If the air fails, a sprung 8 mm pin must hold a raised vertical arm, even when the arm has already sunk 15 mm; this part, on the arm's 35 mm wide side face, is what the pin engages. From the pin's axis with the arm fully up, M4 threads behind the face form a 16 × 26 mm pattern centred 27 mm lower, and an inductive switch of 8 mm diameter looks at the part 28 mm higher, its tip 7.2 mm off the face and its range 2 mm. The pin's guide, 30 mm square, ends 8 mm off the face, the pin draws back level with it, and a rising arm must be able to push the extended pin aside; arm and cylinder together load the pin with up to 350 N, and 200 are made a year.

A flat bar 6 mm thick fits between the limits: 2 mm clear of the guide and of the drawn pin, and 1.2 mm from the switch, inside its range. The slot is 9 mm wide and 15 mm between its end centres, and runs upward from the pin's raised position, so the pin still drops in after the arm has sunk. The price is that the arm can settle by those 15 mm before the pin carries it.

At the slot's end 350 N bears on 8 × 6 mm, about 7 MPa, which mild steel takes easily; zinc keeps it from rusting. The upper end is a 30° ramp that lifts the pin as the arm comes up. Above the slot, flat metal continues to 34 mm, past the switch's edge at 32 mm.

The bar is sawn with the ramp as a mitre cut, then slotted and drilled. The four screws are countersunk because the guide stands over two of them.

The model, in CadQuery:

```python
"""Lock catch. Its ramp lifts the drop lock's pin as the arm rises, its slot takes the pin, and the arm's switch sees its face"""

import math
import cadquery as cq


def four(u, v):
    """The corners of a centred rectangular pattern."""
    return [(a * u / 2, b * v / 2) for a in (-1, 1) for b in (-1, 1)]


CLEAR = {3: 3.4, 4: 4.5, 5: 5.5, 6: 6.6, 8: 9}
COUNTERSINK = 2.24  # head diameter per thread diameter, ISO 10642
LOCK_Z = 452
LOCK_PIN = 8
NUT_PLATE_HOLES = four(16, 26)
CATCH_SEAT = 425
CATCH_SCREWS = [(x, CATCH_SEAT + z) for x, z in NUT_PLATE_HOLES]
CATCH_T, CATCH_W, CATCH_Z, CATCH_RAMP, CATCH_SLOT = 6, 30, (405, 486), 30, 15  # the pin still drops in when the arm has sunk by the slot's length
CATCH_RUN = CATCH_T / math.tan(math.radians(CATCH_RAMP))

low, top = (z - LOCK_Z for z in CATCH_Z)
catch = (
    cq.Workplane("YZ")
    .polyline([(low, 0), (top + CATCH_RUN, 0), (top, CATCH_T), (low, CATCH_T)])
    .close()
    .extrude(CATCH_W / 2, both=True)
    .copyWorkplane(cq.Workplane("XY"))
    .pushPoints([(0, CATCH_SLOT / 2)])
    .slot2D(CATCH_SLOT + LOCK_PIN + 1, LOCK_PIN + 1, 90)
    .cutBlind(CATCH_T)
    .copyWorkplane(cq.Workplane("XY", origin=(0, 0, CATCH_T)))
    .pushPoints([(x, z - LOCK_Z) for x, z in CATCH_SCREWS])
    .cskHole(CLEAR[4], COUNTERSINK * 4, 90)
)

result = catch
```
